The last arm link before a robot's tool flange swings about a tilt axis z and holds the drive of the tool axis x; sizes run from where the two cross. Below, it mounts on a reducer's output (face z −52, 72 mm spigot, eight M5 on 62 mm) whose fixed 90 mm ring and screws reach z −64, and a 34 mm cap in the middle, up to z −44, brings in a 6 mm cable bundle, which a clip at x 70 holds, with an M4 screw from below. A 4 mm gauge pin at x 59 comes up from the arm to set the tilt's zero. In front it takes a 90 mm reducer from x 168 and a motor case (90 mm flange from x 162, 76 mm body with its brake from x 122) on six M3 on 83 mm, a 37 mm bearing at x 117, a 32 mm seal at x 112 and a 28 mm bush at x 106, must leave a 16 mm lead free along x behind them, and bears 90 N m at peak with 8 kg centred at x 400; 400 a year.

Every gram here loads all the joints behind, so the housing is a sand casting in A356.

A drum 104 mm across leaves 7 mm of wall round the reducer. Its seats for reducer, motor case, bearing, seal and bush are all bored from the front in one set-up, so the rotor runs true.

The neck stays low: its top is milled at z −28, which keeps the tool's lead clear along the axis. An open channel in the neck, with its floor at z −45, takes the cable bundle forward from the cap, and a screwed cover can close it. Three 9 mm ways lead on through the bottom of the drum to the motor, brake and resolver.

The eight M5 screws go in from above through 10 mm holes and clamp 7 mm of metal. Underneath, a 92 mm recess clears the reducer's fixed ring and its screw heads.

CAD program (build123d, mm):

```python
"""Tilt housing."""

import math
from functools import cache
from typing import NamedTuple
from build123d import *

O, X, Y, Z = Vector(), Vector(1, 0, 0), Vector(0, 1, 0), Vector(0, 0, 1)
DRAFT, STOCK = 1.2, 3  # of sand castings
LEAD_IN = 0.8
SLIP = 0.03
CLEAR = {3: 3.4, 4: 4.5, 5: 5.5, 6: 6.6, 8: 9, 10: 11, 12: 13.5}
PITCH = {3: 0.5, 4: 0.7, 5: 0.8, 6: 1, 8: 1.25, 10: 1.5, 12: 1.75}
THIN, THICK = 1.52, 2.66  # sheet, 16 and 12 gauge
GASKET, GASKET_GAP = 1, 0.85
SPONGE, SPONGE_GAP = 1.5, 1  # a sponge gasket, free and pressed; this part has none
SHIM = 0.5
NOTCH, NOTCH_DEPTH = 5, 3  # zero marks; they find the motor's turn, and the resolver finds the rest
REDUCER5_BACK = -80
GAUGE5 = 59
TILT_FOOT, TILT_FLOOR, TILT_STEP, TILT_TOP = -66, -54, -45, -28
TILT_ROWS = [(0, 43, -24, -70), (50, 39, -24, -70), (98, 37, -23, -64), (126, 38, -14, -60), (156, 30, -8, -50)]  # x, half width, top, bottom
DRUM6_R, DRUM6_RING, DRUM6_BACK, DRUM6_FRONT = 52, 106, 113, 186
SEAL6_X = 112
BEARING6_X = 117
CASE6_FLANGE = 162
CASE6_D = 76
LEAD_CIRCLE, LEAD_ANGLES = 77, {"resolver": 252, "brake": 270, "stator": 288}
WAVE_D = 90
WAVE_CIRCLE = 83
OUTPUT_D = 72
OUTPUT_CIRCLE = 62
MITRE_BORE = 22


class Wave(NamedTuple):
    """A hollow strain wave unit on a crossed roller bearing: z = 0 is the back of its flexspline."""
    name: str
    rating: str
    ratio: int
    kg: float
    length: float
    cup: float
    bore: float
    screw: int


REDUCER5 = Wave("Reducer 5", "61 N m mean, 96 N m peak, 187 N m tilting", 80, 0.81, 28, 20, MITRE_BORE, 5)
REDUCER6 = Wave("Reducer 6", "24 N m mean, 39 N m peak, 93 N m tilting", 50, 0.56, 20, 15, 32, 4)
OUTPUT5_TOP = REDUCER5_BACK + REDUCER5.length


class Ring(NamedTuple):
    """A bearing, bush, lip seal or shim."""
    name: str
    bore: float
    d: float
    width: float


BEARING6 = Ring("6706", 30, 37, 4)
SEAL6, BUSH6 = Ring("Hose tube seal", 25, 32, 4), Ring("Hose tube bush", 25, 28, 5)


def on(point, up, across=None):
    """The plane through a point that looks along up."""
    return Plane(point, x_dir=across or (Y if abs(up.X) > 0.9 else X), z_dir=up)


def polar(r, angle):
    return r * math.cos(math.radians(angle)), r * math.sin(math.radians(angle))


def circle_of(d, count, start=0.0):
    return [polar(d / 2, start + 360 * k / count) for k in range(count)]


def oblong(u0, u1, v0, v1, r):
    return [(u0, v0, r), (u1, v0, r), (u1, v1, r), (u0, v1, r)]


def grid(us, vs):
    return [(u, v) for u in us for v in vs]


def both(size):
    return -size, size


def anticlockwise(points):
    return points if sum(p[0] * q[1] - p[1] * q[0] for p, q in zip(points, points[1:] + points[:1])) > 0 else points[::-1]


def flipped(points):
    """The same places, seen from the other side."""
    return [(u, -v, *rest) for u, v, *rest in points]


def corners(points):
    """Start, middle and end of the arc at each corner (u, v, radius) of a closed outline."""
    arcs = []
    for k, (u, v, r) in enumerate(points):
        corner = Vector(u, v)
        back, ahead = ((Vector(*points[n % len(points)][:2]) - corner).normalized() for n in (k - 1, k + 1))
        half = math.radians(back.get_angle(ahead)) / 2
        leg = r / math.tan(half)
        arcs.append((corner + back * leg, corner + (back + ahead).normalized() * (r / math.sin(half) - r) if r else corner, corner + ahead * leg))
    return arcs


def outline(points, plane=Plane.XY):
    """A sketch of straight lines and rounded corners."""
    arcs = corners(anticlockwise(points))
    with BuildSketch(plane, mode=Mode.PRIVATE) as sketch:
        with BuildLine():
            for (start, middle, end), following in zip(arcs, arcs[1:] + arcs[:1]):
                if (end - start).length > 1e-4:
                    ThreePointArc(start, middle, end)
                if (following[0] - end).length > 1e-4:
                    Line(end, following[0])
        make_face()
    return sketch.sketch.face()


def spin(profile, plane=Plane.XY, mode=Mode.ADD):
    """Revolves points (r, z, corner radius if any) about the normal of a plane."""
    section = outline([(*p, 0)[:3] for p in profile], Plane(plane.origin, x_dir=plane.x_dir, z_dir=-plane.y_dir))
    return revolve(section, Axis(plane.origin, plane.z_dir), mode=mode, clean=mode != Mode.PRIVATE)


def slab(points, plane, front, back=0, edge=0, mode=Mode.ADD):
    """An outline drawn to both sides of a parting plane, with draft and rounded edges."""
    with BuildPart(mode=Mode.PRIVATE) as part:
        for reach, side, seen in ((front, plane, points), (back, on(plane.origin, -plane.z_dir, plane.x_dir), flipped(points))):
            if reach:
                extrude(outline(seen, side), reach, taper=DRAFT)
                if edge:
                    fillet(part.faces().sort_by(Axis(O, side.z_dir))[-1].edges(), edge)
    add(part.part, mode=mode)


class Seat(NamedTuple):
    """A round recess or faced spot, from its floor up. A fit is finish-cut and has a lead-in; cored is the hole that is there before."""
    name: str
    floor: Plane
    d: float
    depth: float
    cored: float = 0
    fit: bool = False
    lead_in: bool = True

    def tools(self):
        r, lead = self.d / 2, [(self.d / 2, self.depth - LEAD_IN), (self.d / 2 + LEAD_IN, self.depth)]
        return [spin([(0, 0), (r, 0), *(lead if self.fit and self.lead_in else [(r, self.depth)]), (0, self.depth)], self.floor, Mode.PRIVATE)]


class Pocket(NamedTuple):
    """A milled pocket or flat, from its floor up; band is the width to clear where its middle is open."""
    name: str
    floor: Plane
    points: list
    depth: float
    band: float = 0

    def tools(self):
        return [extrude(outline(self.points, self.floor), self.depth, mode=Mode.PRIVATE)]


class Holes(NamedTuple):
    """Holes into a face: drilled, twist drilled, flat-bottomed, reamed, reamed to the end, or bored."""
    name: str
    face: Plane
    points: list
    d: float
    depth: float
    kind: str = "drilled"

    @property
    def drill(self):
        return (round(self.d - (0.2 if self.d < 13 else 0.5), 1), self.depth + 2) if self.kind in ("reamed", "bored") else (self.d, self.depth)

    def tools(self):
        return drills(self, {"flat": 180, "bored": 180, "twist drilled": 118}.get(self.kind, 140))


class Taps(NamedTuple):
    """Tapped holes into a face; fine is the pitch of a fine thread."""
    name: str
    face: Plane
    points: list
    d: float
    depth: float
    fine: float = 0

    @property
    def pitch(self):
        return self.fine or PITCH[self.d]

    @property
    def drill(self):
        return round(self.d - self.pitch + 0.01, 1), self.depth + math.ceil(2 * self.pitch)

    @property
    def threads(self):
        return [{"male": False, "d": self.d, "pitch": self.pitch, "from": self.face.from_local_coords((u, v, 0)),
                 "to": self.face.from_local_coords((u, v, -self.depth))} for u, v in self.points]

    def tools(self):
        return drills(self, 140)


def drills(holes, point):
    d, depth = holes.drill
    steps = [(holes.d / 2, -holes.depth), (d / 2, -holes.depth)] if d < holes.d else []
    tool = spin([(0, 0), (holes.d / 2, 0), *steps, (d / 2, -depth), (0, -depth - d / 2 * math.tan(math.radians(90 - point / 2)))], mode=Mode.PRIVATE)
    return [holes.face.location * Pos(u, v) * tool for u, v in holes.points]


def machine(cuts):
    if cuts:
        add([tool for feature in cuts for tool in feature.tools()], mode=Mode.SUBTRACT)


class Cover(NamedTuple):
    """A sheet cover on a gasket: its seat, its edge, the opening under it, its screws, and its own holes (u, v, d) and cut-outs."""
    name: str
    seat: Plane
    edge: list
    opening: list
    screws: list
    m: int = 5
    t: float = THICK
    holes: list = ()
    cutouts: list = ()
    sponge: bool = False

    @property
    def under(self):
        return self.seat.offset(SPONGE_GAP if self.sponge else GASKET_GAP)

    @property
    def top(self):
        return self.under.offset(self.t)

    @property
    def taps(self):
        return Taps(f"{self.name} screws", self.seat, self.screws, self.m, 2 * self.m + 1)

    @property
    def screw_holes(self):
        return [(u, v, CLEAR[self.m]) for u, v in self.screws]

    @property
    def blank(self):
        return self.t, self.edge, [*self.screw_holes, *self.holes], self.cutouts

    @property
    def gasket(self):
        return SPONGE if self.sponge else GASKET, self.edge, self.screw_holes, [self.opening]


def zero_notch(face, r, depth=NOTCH_DEPTH):
    """A notch in a rim of radius r, on the plane's x."""
    return Pocket("Zero mark", face.offset(-depth), oblong(r - NOTCH_DEPTH, r + 10, *both(NOTCH / 2), NOTCH / 2), depth)


def beam_section(x, half, top, bottom, r=20):
    """Across a beam that is parted at y = 0: crowned above and below, with full corners."""
    fall = half / 20
    side = [(half, top - fall, r), (half, bottom + fall, r)]
    return outline([(0, top, 0), *side, (0, bottom, 0), *((-u, v, r) for u, v, r in side[::-1])], Plane.YZ.offset(x))


WAVE_SCREWS = {REDUCER5: [polar(WAVE_CIRCLE / 2, 22.5 * (k + 0.5)) for k in range(-7, 7)], REDUCER6: circle_of(WAVE_CIRCLE, 6)}  # reducer 5's own ring of screws has a gap toward -x
OUTPUT_SCREWS = {REDUCER5: circle_of(OUTPUT_CIRCLE, 8, 22.5), REDUCER6: circle_of(OUTPUT_CIRCLE, 6)}
TILT_COVER = Cover("Tilt cover", on(Z * TILT_TOP, Z), [(-41, -44, 39), (104, -30, 5), (104, 30, 5), (-41, 44, 39)], [(-21, -22, 20), (97, -18, 10), (97, 18, 10), (-21, 22, 20)],
                   [(-35, 0), *grid([30], both(28)), *grid([88], both(25))], 3, THIN)
TILT_CLIP, TILT_UNDER = 70, on(Z * TILT_FOOT, -Z)


@cache
def tilt_shape():
    with BuildPart() as part:
        spin([(0, TILT_FOOT - 7), (52, TILT_FOOT - 2), (52, TILT_FOOT + 6, 3), (44, TILT_FOOT + 12, 5), (44, TILT_TOP + STOCK, 3), (0, TILT_TOP + 7)])
        loft([beam_section(*row, 9) for row in TILT_ROWS])
        spin([(0, DRUM6_BACK - 2), (DRUM6_R, DRUM6_BACK + 2, 6), (DRUM6_R, DRUM6_FRONT + 2), (0, DRUM6_FRONT + 6)], Plane.YZ)
        spin([(0, DRUM6_RING - 1), (21, DRUM6_RING + 0.5, 2), (23, DRUM6_BACK + 2), (0, DRUM6_BACK + 2)], Plane.YZ)
        slab([(118, -45, 0), (132, -77, 5), (184, -75, 5), (184, -45, 0)], Plane.XZ, 20, 20, 3)  # chin under the drum
    return part.part


@cache
def tilt_core():
    with BuildPart() as part:
        floor, step = BEARING6_X + BEARING6.width + STOCK, CASE6_FLANGE + STOCK
        spin([(0, floor), (CASE6_D / 2 - STOCK, floor, 3), (CASE6_D / 2 - STOCK, step, 2), (WAVE_D / 2 - 4, step, 2), (WAVE_D / 2 - 4, DRUM6_FRONT + 7),
              (30, DRUM6_FRONT + 8), (30, DRUM6_FRONT + 50), (0, DRUM6_FRONT + 51)], Plane.YZ)
    return part.part


TILT_CUTS = [
    Seat("Foot", TILT_UNDER, 150, 8), Seat("Room for the reducer's screws", TILT_UNDER.offset(-3), WAVE_D + 2, 3),
    Seat("Pilot for reducer 5", on(Z * OUTPUT5_TOP, -Z), OUTPUT_D + SLIP, OUTPUT5_TOP - TILT_FOOT - 3, 0, True), Seat("Way for the cap", on(Z * (OUTPUT5_TOP + 8), -Z), 35, 8),
    Holes("Screws of reducer 5", on(Z * OUTPUT5_TOP, -Z), OUTPUT_SCREWS[REDUCER5], CLEAR[REDUCER5.screw], 8), Holes("Gauge hole", TILT_UNDER, [(GAUGE5, 0)], 4, 6),
    Holes("Cable clip screw", TILT_UNDER, [(TILT_CLIP, 0)], CLEAR[4], 13), Holes("Its head", TILT_UNDER, [(TILT_CLIP, 0)], 9, 4, "flat"),
    Pocket("Cover seat", TILT_COVER.seat, oblong(-56, DRUM6_RING - 1.5, *both(56), 10), 12), Pocket("Cable channel", on(Z * TILT_STEP, Z), TILT_COVER.opening, TILT_TOP - TILT_STEP),
    Pocket("Well for the clip", on(Z * TILT_FLOOR, Z), oblong(48, 84, *both(16), 6), TILT_STEP - TILT_FLOOR), TILT_COVER.taps,
    Holes("Screw heads", TILT_COVER.seat, OUTPUT_SCREWS[REDUCER5], 10, TILT_TOP - TILT_STEP, "flat"),
    Seat("Front face", Plane.YZ.offset(DRUM6_FRONT), 112, 6, 62), Seat("Reducer pilot", Plane.YZ.offset(CASE6_FLANGE), WAVE_D, DRUM6_FRONT - CASE6_FLANGE, 62, True),
    Seat("Motor room", Plane.YZ.offset(BEARING6_X + BEARING6.width), CASE6_D + 0.5, CASE6_FLANGE - BEARING6_X - BEARING6.width),
    Seat("Rotor bearing", Plane.YZ.offset(BEARING6_X - SHIM), BEARING6.d, BEARING6.width + SHIM, 0, True),
    Seat("Hose tube seal", Plane.YZ.offset(SEAL6_X), SEAL6.d, BEARING6_X - SHIM - SEAL6_X, 0, True, False), Seat("Hose tube bush", Plane.YZ.offset(SEAL6_X - 8), BUSH6.d, 8, 0, True),
    Holes("Ways for the leads", Plane.YZ.offset(CASE6_FLANGE), [polar(LEAD_CIRCLE / 2, a) for a in LEAD_ANGLES.values()], 9, 73),
    Taps("Reducer screws", Plane.YZ.offset(CASE6_FLANGE), WAVE_SCREWS[REDUCER6], 3, 8), zero_notch(Plane.YZ.offset(DRUM6_FRONT), DRUM6_R),
]
shape = tilt_shape()
core = tilt_core()
cuts = TILT_CUTS

with BuildPart() as part:
    add(shape)
    add(core, mode=Mode.SUBTRACT)
    machine(cuts)

result = part.part
```
